To change the pitch of a helicopter's tail blades, a fork pushes a ring that stands still while the slider inside it spins at 5,900 rpm. The ring holds the slider's ball bearing, 21 mm outside and 5 mm wide. The fork acts on two 6 mm balls, in the bearing's middle plane, 33 mm from the shaft's axis on opposite sides. Each ball has an M3 stud whose seat lies 9 mm from the ball's centre, with 5 mm of thread beyond. Together they pass 233 N at servo stall, either way along the shaft. The fork's inner faces are 30 mm from the axis, and a 14.6 mm rotating boss enters the ring from one side. Make 150 a year for outdoor use.

The load is small and the ring does not spin, so 6061-T6 is strong enough. It is milled from plate, with the bearing seat bored in the same piece.

The body is 26 mm across, with two lugs 7 mm wide that end 24 mm from the axis. That places the balls at 33 and stays 6 mm inside the fork. M3 threads in the lug ends are 6.5 mm deep for the 5 mm studs. Each ball takes 117 N; at the edge of the body, 20 mm inward, the lug sees 117 × 20 / 49 = 48 MPa. The 2.5 mm wall round the bearing works harder. Its middle is 21 mm from the ball, and it takes half of the lug's moment as twist on each side: 117 × 21 / 2 / 10.6 = 116 MPa of shear, without the bearing's help. 6061 in temper T6 yields in shear at about 160 MPa, so it holds at stall; a softer temper would not.

A 1.5 mm lip on one side stops the bearing, and its 18 mm opening clears the rotating boss by 1.7 mm. The other side is open so that the bearing can be pressed in. Thrust that way rests on the press fit and retaining compound, which is the point to test.

The model, in CadQuery:

```python
"""Pitch ring. Stands still on the slider's bearing; a ball pin screws into each lug."""

import cadquery as cq

BOTH = (-1, 1)  # the two lugs, on opposite sides of the shaft
PITCH = {2.5: 0.45, 3: 0.5, 4: 0.7, 5: 0.8, 6: 1.0, 8: 1.0, 10: 1.0}  # M8 and M10 are fine threads
LEAD_IN = 0.3
B6801 = (12, 21, 5, 14.9)
TIGHT = 0.01
BALL_PIN_DROP = 33


def tapped(body, side, y, m, depth):
    """A blind thread, drilled three pitches deeper."""
    mouth = cq.Workplane("XZ", origin=(0, side * y, 0))
    thread = mouth.circle(m / 2).extrude(side * depth)
    drill = mouth.circle((m - PITCH[m]) / 2).extrude(side * (depth + 3 * PITCH[m]))
    return body.cut(thread).cut(drill)


def seat(body, z, d, depth):
    """A bore with its lead-in."""
    bore = cq.Workplane("XY", origin=(0, 0, z)).circle(d / 2).extrude(-depth)
    lead_in = (
        cq.Workplane("XZ")
        .polyline([(0, z), (d / 2 + LEAD_IN, z), (d / 2, z - LEAD_IN), (0, z - LEAD_IN)])
        .close()
        .revolve(360, (0, 0), (0, 1))
    )
    return body.cut(bore).cut(lead_in)


foot = BALL_PIN_DROP - 9
top = B6801[2] / 2
height = B6801[2] + 1.5
plan = cq.Workplane("XY", origin=(0, 0, top))

part = (
    plan.circle(13).extrude(-height)
    .union(plan.rect(7, 2 * foot).extrude(-height))
    .edges("|Z")
    .edges(cq.selectors.BoxSelector((-4, -14, -10), (4, 14, 10)))
    .fillet(5)
    .cut(plan.circle(B6801[1] / 2 - 1.5).extrude(-height))
)
part = seat(part, top, B6801[1] - TIGHT, B6801[2])
for side in BOTH:
    part = tapped(part, side, foot, 3, 6.5)

result = part
```
